Design the outer skin of a table unit's control face. It hides the boards behind a clear panel and lets light out only where the user should see it.

The panel is 92 × 100 mm with R13 corners, and the housing's rim stands 0.3 mm above it; the finished face should be flush. From the panel's centre, the display's lit figures fill x ±35.5 and y 7.3 to 38.8 mm, and lie about 1.8 mm below the panel's top. Six touch keys are centred at x −26, 0 and 26, y −11.5 and −33.5. Each glows through a flared hole that ends 11 mm across, just under the panel.

The keys sense a finger through the face, so nothing here may conduct. Fingers press and wipe it daily. 20,000 a year.

The part only has to block light, lie flat and insulate, so it is black self-adhesive PET film, 0.3 mm thick to finish flush with the rim. It covers the whole panel, 92 × 100 mm with R13 corners.

The display gets one window of 77 × 41 mm with R7 corners, centred at y 24. That leaves at least 3 mm round the lit figures, more than their 1.8 mm depth, so they aren't cut off when seen at 45°. One window also needs no fine register with each figure.

Each key has a 12 mm hole, 0.5 mm clear of the glow all round, and its edge can be felt. The narrowest strip of film, 5.5 mm above the window, is wide enough to handle and lay without tearing.

All openings are plain outlines, so a steel-rule die cuts the film in one stroke.

CAD program (CadQuery, mm):

```python
"""Face film. Self-adhesive overlay on the clear panel; it lets light out at the display and the keys."""

import cadquery as cq

UNIT_W = 108
UNIT_L = 116
UNIT_R = 21
PANEL_IN = 8
FILM_T = 0.3
WINDOW_W, WINDOW_L, WINDOW_R, WINDOW_Y = 77, 41, 7, 24
KEYS, KEY_D = [(x, y) for y in (-11.5, -33.5) for x in (-26, 0, 26)], 12


def plan(inset, height):
    return (
        cq.Workplane("XY")
        .rect(UNIT_W - 2 * inset, UNIT_L - 2 * inset)
        .extrude(height)
        .edges("|Z")
        .fillet(UNIT_R - inset)
    )


window = (
    cq.Workplane("XY")
    .center(0, WINDOW_Y)
    .rect(WINDOW_W, WINDOW_L)
    .extrude(FILM_T)
    .edges("|Z")
    .fillet(WINDOW_R)
)
keys = cq.Workplane("XY").pushPoints(KEYS).circle(KEY_D / 2).extrude(FILM_T)

film = plan(PANEL_IN, FILM_T).cut(window).cut(keys)

result = film
```
